- Finger-set selector that ends a syringe's stroke at 1, 2, 3, 4 or 5 ml.
- Datum: the face of the neck it leans on; z rearward along the plunger axis.
- Neck: 13 mm bore ahead of z 0, 25 mm outside.
- Plunger rod, 7.9 mm, with ring teeth 1.8 mm apart, one a millilitre, slides through the middle.
- A fixed screw point, 2 mm across, reaches to 5.5 mm from the axis at z −8 and must keep the disc in while it turns.
- A sprung pin, 3.2 mm with a 1.5 mm nose radius, presses on it 9.5 mm from the axis, in line with the pawl, with 5.8 N when seated and 2.9 N more for each mm it is pushed back.
- A pawl 3 mm wide must be stopped at z 15.1, 13.4, 11.7, 10.0 and 8.3 for 1 to 5 ml, between 4 and 6.75 mm from the axis; up to 280 N forward.
- The setting must be readable from behind, at a line on top of the rod's guide, on the side opposite the pawl.
- Wet gloves, steam at 134 °C. Make 4,000 yearly.

Five settings share the circle at 72° each. The stops are five flat steps on a 13.5 mm collar, all open from the end so that a mill can cut them. The rest is round, so the piece is turned from free-cutting brass C360 and chromed.

The pawl's thrust passes through the 28 mm disc into the neck's face. The hub, 12.9 mm across and 12 mm long, only guides. A groove 2.5 mm wide in the hub takes the screw point with 0.2 mm of end play, so the screw retains the disc and never carries the thrust.

Five drilled cones, 3.8 mm wide, catch the pin. Their 31° flanks let a turn push it out: 5.8 × tan 31° × 9.5 = 33 N mm before friction to start it. The pin climbs 0.6 mm up the flank and its force grows to 7.6 N, so the turn peaks at 7.6 × tan 31° × 9.5 = 43 N mm, again before friction. The rim stands 1.5 mm proud of the neck for the fingers. Wet gloves can slip on smooth chrome: at a friction of 0.1, finger and thumb would have to pinch a plain rim with 43 / (14 × 2 × 0.1) = 15 N, and harder still against the pin's own friction. So a straight knurl 2.5 mm wide runs round the middle of the rim, 72 vees 0.4 mm deep, and gives the gloves edges to push on. It is rolled on the lathe before the chrome, and its crests keep to the 28 mm. One to five engraved ticks on the back name the setting opposite each step.

CAD program (CadQuery, mm):

```python
"""Dose disc. The 5 ml step lies toward +x, the smaller doses follow round z."""

from math import radians, tan
import cadquery as cq

DOSES = 5
TICK_DEPTH = 0.2
GUIDE_BORE = 8
MOUTH_D = 9
DISC_D = 28
DISC_T = 5
DISC_KNURL_L = 2.5
KNURLS, KNURL_DEPTH = 72, 0.4  # straight vees of 90 degrees, 1.2 mm apart, for wet gloves
COLLAR_D = 13.5
LOW_STEP, STEP = 8.3, 1.7  # the 5 ml stop, from the disc's front; the pawl rolls 0.1 a step, so the rod stops at whole teeth
HUB_D = 12.9
HUB_L = 12
GROOVE_D = 10.5
GROOVE_W = 2.5
SCREW_Z = -8
END_PLAY = 0.2
DOG = (2, 1.5)  # the point of the ISO 4028 M3 screw: across, long
GROOVE_Z = SCREW_Z - DOG[0] / 2 - END_PLAY + GROOVE_W / 2  # the dog point keeps the disc in; the neck takes the pawl's thrust
DETENT_R = 9.5
DIMPLE_D = 3.8
MARK_R = (10.5, 13)
MARK_GAP = 6
HIGH_STEP, DIMPLE_L = LOW_STEP + (DOSES - 1) * STEP, DIMPLE_D / 2 / tan(radians(59))


def mouth(body):
    """A chamfer of 45 degrees at the lower end of the bore."""
    rim = body.faces("<Z").edges(cq.selectors.RadiusNthSelector(0))
    return rim.chamfer((MOUTH_D - GUIDE_BORE) / 2)


def scribed(length):
    """An engraved line along x, from the disc's face down."""
    return (
        cq.Workplane("YZ", origin=(MARK_R[0], 0, DISC_T))
        .polyline([(0, -TICK_DEPTH), (2 * TICK_DEPTH, TICK_DEPTH), (-2 * TICK_DEPTH, TICK_DEPTH)])
        .close()
        .extrude(length)
    )


share = 360 / DOSES
hub = cq.Workplane("XY").circle(HUB_D / 2).extrude(-HUB_L).faces("<Z").edges().fillet(0.5)
collar_root = cq.selectors.BoxSelector(
    (-DETENT_R, -DETENT_R, DISC_T - 0.1), (DETENT_R, DETENT_R, DISC_T + 0.1), boundingbox=True
)
disc = (
    cq.Workplane("XY")
    .circle(DISC_D / 2)
    .extrude(DISC_T)
    .edges("%CIRCLE")
    .fillet(0.6)
    .faces(">Z")
    .workplane(origin=(0, 0, DISC_T))
    .circle(COLLAR_D / 2)
    .extrude(HIGH_STEP - DISC_T)
    .edges(collar_root)
    .fillet(0.4)
    .union(hub)
    .faces("<Z")
    .workplane(origin=(0, 0, -HUB_L))
    .hole(GUIDE_BORE)
)
disc = mouth(disc)

groove = (
    cq.Workplane("XY", origin=(0, 0, GROOVE_Z))
    .circle(HUB_D)
    .circle(GROOVE_D / 2)
    .extrude(GROOVE_W / 2, both=True)
)
disc = disc.cut(groove)

sector = cq.Workplane("XY").cylinder(DOSES * STEP, COLLAR_D, angle=share, centered=(True, True, False))
tick = scribed(MARK_R[1] - MARK_R[0])
for k in range(DOSES):
    disc = disc.cut(
        sector.rotate((0, 0, 0), (0, 0, 1), (k - 0.5) * share).translate((0, 0, LOW_STEP + k * STEP))
    )
    start = 180 + k * share - (DOSES - k - 1) * MARK_GAP / 2
    for i in range(DOSES - k):
        disc = disc.cut(tick.rotate((0, 0, 0), (0, 0, 1), start + i * MARK_GAP))

# Each vee is the inner corner of a square bar, whose middle stands 0.1 outside the rim
knurl = (
    cq.Workplane("XY", origin=(0, 0, (DISC_T - DISC_KNURL_L) / 2))
    .polarArray(DISC_D / 2 + 0.1, 180 / KNURLS, 360, KNURLS)
    .polygon(4, 2 * (KNURL_DEPTH + 0.1))
    .extrude(DISC_KNURL_L)
)
disc = disc.cut(knurl)

dimple = cq.Solid.makeCone(DIMPLE_D / 2, 0, DIMPLE_L)
dimples = cq.Workplane("XY").polarArray(DETENT_R, 0, 360, DOSES).eachpoint(lambda loc: dimple.moved(loc))

result = disc.cut(dimples)
```
